- Closes the cavity under a robot's cast base, where connectors and cables lie, against fingers and objects over 1 mm.
- Datum: the waist axis, x to the front. The cavity's front edge is at x = 302, 228 mm to either side. It narrows rearward, is widened by a round of 218 mm radius about the axis, and ends in a box 106 mm to either side, back to x = −376.
- The casting's rim is flat. It has M5 threads at (315, ±110), (200, ±232), (0, ±232), (−180, ±152), (−310, ±135) and (−384, ±70).
- The base's feet begin at y = ±252. The rim's outer edges are at x = ±330. Behind them only the box goes on, 116 mm to either side outside, and its rear wall ends at x = −392.
- Only 6 mm is free between the rim and the plate below, screw heads included.
- It carries only itself. 300 a year.

Height rules here. An M5 button head is 2.75 mm high, so a 2 mm sheet leaves 6 − 2 − 2.75 = 1.25 mm above the plate below. A 3 mm sheet would leave 0.25 mm, too little on a cast base.

The cover is flat S235, laser-cut and painted. With no bend or rib it needs no tool and stays within the height.

Its outline follows the rim: 246 mm to either side at the front, which keeps 6 mm from the feet, then stepping in to 114 mm round the box at the rear. It ends at x = −391, 1 mm inside the casting's wall, so no edge sticks out.

Twelve holes of 5.5 mm match the threads. They follow the whole rim, because a thin sheet of about 700 × 500 mm would gape between a few screws.

The model, in CadQuery:

```python
"""Bottom cover."""

import cadquery as cq

CLEAR = {3: 3.4, 4: 4.5, 5: 5.5, 6: 6.6, 8: 9, 10: 11, 12: 13.5, 16: 17.5, 20: 22}  # ISO 273, medium

HOUSING_X = -392
COVER_T = 2
COVER_HOLES = [(x, way * y) for x, y in ((315, 110), (200, 232), (0, 232), (-180, 152), (-310, 135), (-384, 70)) for way in (-1, 1)]

half = [(324, 246, 30), (-60, 246, 60), (-210, 165, 60), (-326, 150, 12), (-326, 114, 6), (HOUSING_X + 1, 114, 16)]
corners = half + [(x, -y, r) for x, y, r in half[::-1]]

cover = cq.Workplane("XY").polyline([(x, y) for x, y, r in corners]).close().extrude(COVER_T)
for x, y, r in corners:
    cover = cover.edges(cq.selectors.NearestToPointSelector((x, y, COVER_T / 2))).fillet(r)

result = (
    cover.faces(">Z")
    .workplane(origin=(0, 0, 0))
    .pushPoints(COVER_HOLES)
    .hole(CLEAR[5])
)
```
